The inner half of an exercise cycle's belt guard closes the drive on the flywheel side. Datum: the crank axis and the frame's right face; x points to the flywheel axle, 498 mm away, and z outward.

- Crank bearing housing: 55 mm across, welded to the frame, reaching z = 5.
- Large pulley 233 mm across and small pulley 60 mm, both starting at z = 5. Inside its rim, the large one's web turns over the frame screws at z = 8. The small one has a 48 mm neck through the guard. It is fitted through the guard from behind, and its axle moves 4 mm back and 8 mm forward.
- The flywheel's rim turns 3 mm behind z = 0.
- Fixings: pilot holes in the frame at (55, 45) and (-55, -45); an M5 post, 62 mm beyond the axle, that stands inward from the fork leg at z = 30 and ends at z = 5.5.
- Outer guard: its skirt's inside has a 136.5 mm radius round the cranks and tapers to 56.5 mm at the axle. Five 2.9 mm screws pass through it at z = 7.
- Sweat. 4,000 a year.

At this volume and with so many fixings, an injection moulding in ABS is the natural choice. It is a shallow tray with a 2.5 mm floor that lies flat on the frame and leaves 2.5 mm to the pulleys.

Its wall follows the outer guard's skirt 0.3 mm inside it, with 1.5 degrees of draft. It is 12 mm high over most of its length, and 23 mm at the nose round the small pulley.

The hole at the cranks is 82 mm, which leaves room round the bearing housing for its weld. The one at the axle is 70 mm: the 60 mm pulley passes through it, and the neck stays clear when the axle is fully forward.

Five small bosses inside the wall have 2.3 mm pilot holes for the outer guard's screws, drilled after moulding because they lie across the mould's pull. Two 4.8 mm holes take the frame screws, whose 3.5 mm heads end at z = 6, 2 mm short of the large pulley's web. The ear at the nose has a 3 mm deep recess for the screw's head, so that nothing stands out toward the flywheel.

The part in CadQuery (millimetres):

```python
"""Inner guard. The origin is on the crank axis in the frame's middle plane: the brief's z = 0 is z = 20 here."""

from math import asin, cos, degrees, hypot, radians, sin
import cadquery as cq

BIG = (120, 40, 2)
FOOT_H = 26
STAB_R = BIG[1] / 2
STAB_Z = FOOT_H + STAB_R
PLATE_T = 4
DECK = STAB_Z + STAB_R + PLATE_T
MAIN = cq.Location((57, 0, DECK), (0, 1, 0), 45)
CRANK_AT = (MAIN * cq.Location((0, 0, 286))).toTuple()[0]
AXLE_X, AXLE_Z = 755, 322
CENTRES = hypot(AXLE_X - CRANK_AT[0], AXLE_Z - CRANK_AT[2])
GUARD_R = 139
GUARD_NOSE = 59
GUARD_T = 2.5
DRAFT = 1.5
GUARD_BASE = BIG[1] / 2
GUARD_TAPER = degrees(asin((GUARD_R - GUARD_NOSE) / CENTRES))
INNER_INSET, INNER_RIM, NOSE_TOP, NOSE_FROM, SHELL_HOLE, HUB_HOLE = 2.8, 32, 43, CENTRES - 10, 82, 70
INNER_SCREWS = [(55, 45), (-55, -45)]
EAR_X = CENTRES + 62
EAR_D = 14
EAR_SINK = (10.5, 3)
EAR_TOP = GUARD_BASE + EAR_SINK[1] + GUARD_T
RIM_SCREW_Z = 27
RIM_SCREWS = [(way * (90 - GUARD_TAPER), -way * run) for way in (1, -1) for run in (19, 318)] + [(180, 0)]


def pear(plane, inset):
    """The guard's side outline, set in by inset, drawn on a workplane."""
    big, a = GUARD_R - inset, radians(GUARD_TAPER)
    small = big - CENTRES * sin(a)
    return (
        plane.moveTo(big * sin(a), big * cos(a))
        .threePointArc((-big, 0), (big * sin(a), -big * cos(a)))
        .lineTo(CENTRES + small * sin(a), -small * cos(a))
        .threePointArc((CENTRES + small, 0), (CENTRES + small * sin(a), small * cos(a)))
        .close()
    )


def inner_moulding():
    floor = GUARD_BASE + GUARD_T
    base = cq.Workplane("XY", origin=(0, 0, GUARD_BASE))
    guard = pear(base, INNER_INSET).extrude(NOSE_TOP - GUARD_BASE, taper=DRAFT)

    bottom = pear(cq.Workplane("XY", origin=(0, 0, floor)), INNER_INSET + GUARD_T)
    cavity = pear(bottom.workplane(offset=NOSE_TOP - floor), INNER_INSET + GUARD_T - 0.4).loft()
    guard = guard.cut(cavity)

    above_rim = (
        cq.Workplane("XZ")
        .polyline([(-200, INNER_RIM), (NOSE_FROM - 20, INNER_RIM), (NOSE_FROM, NOSE_TOP), (-200, NOSE_TOP)])
        .close()
        .extrude(200, both=True)
    )
    guard = guard.cut(above_rim)

    for turn, run in RIM_SCREWS:
        at = cq.Vector(GUARD_R - 0.1 - INNER_INSET - 4.3, run, floor)
        post = cq.Solid.makeCone(3.2, 3, INNER_RIM - floor - 1, at, cq.Vector(0, 0, 1))
        guard = guard.union(cq.Workplane(obj=post).rotate((0, 0, 0), (0, 0, 1), turn))

    ear = cq.Solid.makeCone(
        EAR_D / 2 + 0.2, EAR_D / 2, EAR_TOP - GUARD_BASE, cq.Vector(EAR_X, 0, GUARD_BASE), cq.Vector(0, 0, 1)
    )
    ear_plane = cq.Workplane("XY", origin=(EAR_X, 0, GUARD_BASE))
    guard = (
        guard.union(cq.Workplane(obj=ear))
        .cut(ear_plane.circle(EAR_SINK[0] / 2).extrude(EAR_SINK[1]))
        .cut(ear_plane.circle(6 / 2).extrude(EAR_TOP - GUARD_BASE))
    )

    floor_holes = (
        cq.Workplane("XY", origin=(0, 0, GUARD_BASE))
        .circle(SHELL_HOLE / 2)
        .moveTo(CENTRES, 0)
        .circle(HUB_HOLE / 2)
        .pushPoints(INNER_SCREWS)
        .circle(4.8 / 2)
        .extrude(GUARD_T)
    )
    return guard.cut(floor_holes)


guard = inner_moulding()
for turn, run in RIM_SCREWS:
    hole = (
        cq.Workplane("YZ", origin=(GUARD_R - 0.1 - INNER_INSET, run, RIM_SCREW_Z))
        .circle(2.3 / 2)
        .extrude(-8)
        .rotate((0, 0, 0), (0, 0, 1), turn)
    )
    guard = guard.cut(hole)

result = guard
```
